- Carries an inkjet cartridge on a light head that floats vertically.
- Datum: x from the cartridge's middle, y = 0 at the rear, forward negative, z = 0 at the underside.
- Guide block behind: M3 threads, 3 deep, at x = ±7.5, z = 59 and 69.
- Cartridge: 19.2 wide, contacts at y = -16.5, top at z = 95, snout y = -47 to -16.5 down to z = 0.3. It rocks out forward about y = -76, z = 11.
- Contacts push it forward with 26 N; a latch turns on a 3 mm pin at y = -29.5, z = 99.
- Circuit board: 20.4 wide, y = -11.6 to -10, z = 9 to 117.5, screws at x = 0, z = 14.5, 58 and 94. On its front sits the lead's RJ45 socket, open upward: 16 wide, y = -23.2 to -11.6, z = 102 to 118.5.
- A 3 mm dowel points rearward at x = 9, z = 81.
- Springs, 7.5 thick, hang at x = ±19 from y = -25, z = 21.
- A shoe screws on below at x = ±6, y = -11.5 and -56.
- Whole head: about 450 g. 300 a year.

A closed box round the cartridge would need a cutter reaching far down a 21 mm slot. I leave the left side open for a screwed-on cheek. The bay is then only 21 mm deep, and its 3.5 mm corners suit a 6 mm cutter.

The material is 6061, light and stiff, milled to 25.5 x 77 x 120 mm. The right wall is 4.5 mm thick, which keeps the outside just clear of the springs. The back is 7.5 mm, so an M3x10 screw enters the guide block by 2.5 of its 3 mm.

The board needs 21 mm of width but the cartridge should be guided closely. A land raised 0.7 mm on the wall, kept clear of the board, leaves 0.2 mm beside the cartridge. Its front edge is bevelled 1.5 mm deep, so the cartridge finds its way as it rocks in.

The floor is open for the snout, with a heel behind and an 11 mm toe in front that the cartridge rocks on. Latch pin and dowel sit in reamed press holes.

The model, in CadQuery:

```python
"""Holder. The right cheek with back wall, floor and front wall, milled from the left side."""

import math
import cadquery as cq

PRESS = 0.02  # a dowel's hole is reamed so much under it
CLEAR = {3: 3.4, 4: 4.5, 5: 5.5}  # clearance holes
SUNK_HEAD = 5.6
MOUTH = 3.8
BOARD = 1.6
MGN9 = dict(rail=(9, 6.5), block=(20, 29), height=10, lift=2, pitch=20, hole=4, holes=(15, 10), thread=3)  # MGN9C, on the rail that is tapped M4
HOLDER_WIDTH, HOLDER_DEPTH, HOLDER_HEIGHT, CHEEK, BACK_WALL, HEEL, TOE = 30, 77, 120, 4.5, 7.5, 7.5, 11
BAY_HALF, BAY_CORNER = HOLDER_WIDTH / 2 - CHEEK, 3.5
CHEEK_FRONT = -39.5
CHEEK_NOSE = [(CHEEK_FRONT, 70.5, 6), (-50, 66, 6), (-70, 36, 6), (-HOLDER_DEPTH, 33, 3)]
HOLDER_SIDE = [(0, 0), (0, HOLDER_HEIGHT), (CHEEK_FRONT, HOLDER_HEIGHT, 1), *CHEEK_NOSE, (-HOLDER_DEPTH, 0)]
FRONT_WALL_YS, FRONT_WALL_Z, FRONT_HOLE = (-26, -23.5), 100, (5, 103.5, 8)
NOZZLE_BAY = (-47, -15.5)
LAND = 0.7
LAND_CLEAR = 6
BEVEL, BEVEL_DEPTH, BEVEL_OUT, BEVEL_ZS = 30, 1.5, 0.4, (17, 90)  # the bay's lead-in; its flank runs on so far outside the cheek's edge
SCREW_WAY, SCREW_WAY_DEPTH = 18, 1  # in the holder's cheek, for the block's screws and their countersink
Z_BLOCK_Z = 64
STOP_PIN = (9, 81, 3)
CHEEK_SCREWS = [(-BACK_WALL / 2, 64), (-BACK_WALL / 2, 84), (-70, TOE / 2)]
SHOE_SCREWS = [(x, y) for x in (-6, 6) for y in (-11.5, -56)]
HEAD_BOARD_Z = 9
HEAD_BOARD_GAP = 2.5
HEAD_BOARD_HOLES = (5.5, 49, 85)
PIVOT = (-29.5, 99)
PIVOT_PIN = 3
LATCH_OPEN = 78
NUB_AT, NUB_TIP, NUB_DEPTH = 7, 0.8, 0.8  # the latch's nub drops into a dimple of the cheek, shut and open; the flanks lie at BEVEL
SPRING_PIN = (-25, 21)
SPRING_PIN_HOLE = 2.95
RIGHT = (1, 0, 0)
LEFT = (-1, 0, 0)
BACK = (0, 1, 0)
FRONT = (0, -1, 0)
UP = (0, 0, 1)


def side(x):
    """A workplane with y and z as its axes."""
    return cq.Workplane("YZ", origin=(x, 0, 0))


def outline(*corners):
    """A closed polygon; a third number rounds that corner."""
    face = cq.Face.makeFromWires(cq.Wire.makePolygon([cq.Vector(c[0], c[1], 0) for c in corners], close=True))
    for u, v, radius in (c for c in corners if len(c) == 3):
        corner = min(face.Vertices(), key=lambda vertex: math.dist(vertex.toTuple(), (u, v, 0)))
        face = face.fillet2D(radius, [corner])
    return face.outerWire()


def both(half):
    return -half, half


def holes(body, points, way, d, depth, sink=0):
    for p in points:
        point, direction = cq.Vector(*p), cq.Vector(*way)
        body = body.cut(cq.Workplane(obj=cq.Solid.makeCylinder(d / 2, depth, point, direction)))
        if sink:
            body = body.cut(cq.Workplane(obj=cq.Solid.makeCone(sink / 2, d / 2, (sink - d) / 2, point, direction)))
    return body


def grid(pitches):
    return [(u, v) for u in both(pitches[0] / 2) for v in both(pitches[1] / 2)]


HEAD_BOARD_Y = -BACK_WALL - HEAD_BOARD_GAP
HEAD_BOARD_FACE = HEAD_BOARD_Y - BOARD
Z_BLOCK_SCREWS = [(x, Z_BLOCK_Z + z) for x, z in grid(MGN9["holes"])]
HOLDER_WALLS = [  # what stands between the cheeks: back wall with heel and cap, toe, front wall
    [(0, 0), (0, HOLDER_HEIGHT), (HEAD_BOARD_FACE + 0.2, HOLDER_HEIGHT), (HEAD_BOARD_FACE + 0.2, HOLDER_HEIGHT - 2),
     (-BACK_WALL, HOLDER_HEIGHT - 2, BAY_CORNER), (-BACK_WALL, HEEL, BAY_CORNER), (NOZZLE_BAY[1], HEEL), (NOZZLE_BAY[1], 0)],
    [(NOZZLE_BAY[0], 0), (NOZZLE_BAY[0], TOE), (-HOLDER_DEPTH, TOE), (-HOLDER_DEPTH, 0)],
    [(FRONT_WALL_YS[0], FRONT_WALL_Z), (FRONT_WALL_YS[1], FRONT_WALL_Z), (FRONT_WALL_YS[1], HOLDER_HEIGHT), (FRONT_WALL_YS[0], HOLDER_HEIGHT)]]
CHEEK_THREAD, CHEEK_CORE = 8, (2.5, 9.5)
BEVEL_RUN = 1 / math.tan(math.radians(BEVEL))
BEVEL_POINT, DIMPLE = BEVEL_DEPTH + BEVEL_OUT / BEVEL_RUN, NUB_DEPTH + NUB_TIP / 2 / BEVEL_RUN  # how deep their cones' points lie
DIMPLES = [(PIVOT[0] - NUB_AT * math.cos(turn), PIVOT[1] + NUB_AT * math.sin(turn)) for turn in (0, math.radians(LATCH_OPEN))]


def bevel_line(x):
    """Runs just outside a cheek's front edge, in the plane of its land at x."""
    low, high = BEVEL_ZS
    nose = outline((0, high), (CHEEK_FRONT, high), *CHEEK_NOSE, (-HOLDER_DEPTH, low), (0, low))
    edges = nose.offset2D(BEVEL_OUT, "intersection")[0].Edges()
    line = cq.Wire.assembleEdges([edge for edge in edges if edge.BoundingBox().xmax < CHEEK_FRONT])
    return line.moved(side(x).plane.location)


def bevel_and_dimples(body, x, way):
    """The cartridge's lead-in, with its run-outs, and the latch's two dimples in a land at x; way points into the metal."""
    low, high = BEVEL_ZS
    foot = (x, -HOLDER_DEPTH - BEVEL_OUT, low - BEVEL_OUT)
    head = (x, CHEEK_FRONT - BEVEL_OUT, high + BEVEL_OUT)
    flank = (
        cq.Workplane("XY", origin=foot)
        .polyline([(0, 0), (way[0] * BEVEL_POINT, 0), (0, BEVEL_POINT * BEVEL_RUN)])
        .close()
        .sweep(bevel_line(x))
    )
    body = body.cut(flank)
    for points, depth in (([foot, head], BEVEL_POINT), ([(x, *p) for p in DIMPLES], DIMPLE)):
        for p in points:
            cone = cq.Solid.makeCone(depth * BEVEL_RUN, 0, depth, cq.Vector(*p), cq.Vector(*way))
            body = body.cut(cq.Workplane(obj=cone))
    return body


holder = side(BAY_HALF).placeSketch(cq.Sketch().face(outline(*HOLDER_SIDE))).extrude(CHEEK)
for corners in HOLDER_WALLS:
    holder = holder.union(side(BAY_HALF).placeSketch(cq.Sketch().face(outline(*corners))).extrude(-2 * BAY_HALF))

land = (
    cq.Sketch()
    .face(outline(*HOLDER_SIDE))
    .face(outline(*HOLDER_WALLS[0]).offset2D(LAND_CLEAR, "arc")[0], mode="s")
)
holder = holder.union(side(BAY_HALF).placeSketch(land).extrude(-LAND))

low, high = (Z_BLOCK_Z + z for z in both(SCREW_WAY / 2))
screw_way = outline((-HOLDER_DEPTH, low), (-BACK_WALL, low, LAND_CLEAR / 2), (-BACK_WALL, high, LAND_CLEAR / 2), (-HOLDER_DEPTH, high))
holder = holder.cut(side(BAY_HALF - LAND).placeSketch(cq.Sketch().face(screw_way)).extrude(LAND + SCREW_WAY_DEPTH))

holder = bevel_and_dimples(holder, BAY_HALF - LAND, RIGHT)
holder = holes(holder, [(-BAY_HALF, *p) for p in CHEEK_SCREWS], RIGHT, 3, CHEEK_THREAD, MOUTH)
holder = holes(holder, [(-BAY_HALF, *p) for p in CHEEK_SCREWS], RIGHT, *CHEEK_CORE)
holder = holes(holder, [(HOLDER_WIDTH / 2, *PIVOT)], LEFT, PIVOT_PIN - PRESS, CHEEK + LAND)
holder = holes(holder, [(HOLDER_WIDTH / 2, *SPRING_PIN)], LEFT, SPRING_PIN_HOLE, CHEEK + LAND, MOUTH)
holder = holes(holder, [(x, -BACK_WALL, z) for x, z in Z_BLOCK_SCREWS], BACK, CLEAR[3], BACK_WALL, SUNK_HEAD)
holder = holes(holder, [(0, 0, HEAD_BOARD_Z + z) for z in HEAD_BOARD_HOLES], FRONT, 3, BACK_WALL)
holder = holes(holder, [(STOP_PIN[0], 0, STOP_PIN[1])], FRONT, STOP_PIN[2] - PRESS, BACK_WALL, MOUTH)
holder = holes(holder, [(*p, 0) for p in SHOE_SCREWS], UP, 3, TOE, MOUTH)
holder = holes(holder, [(FRONT_HOLE[0], FRONT_WALL_YS[0], FRONT_HOLE[1])], BACK, FRONT_HOLE[2], FRONT_WALL_YS[1] - FRONT_WALL_YS[0])

result = holder
```
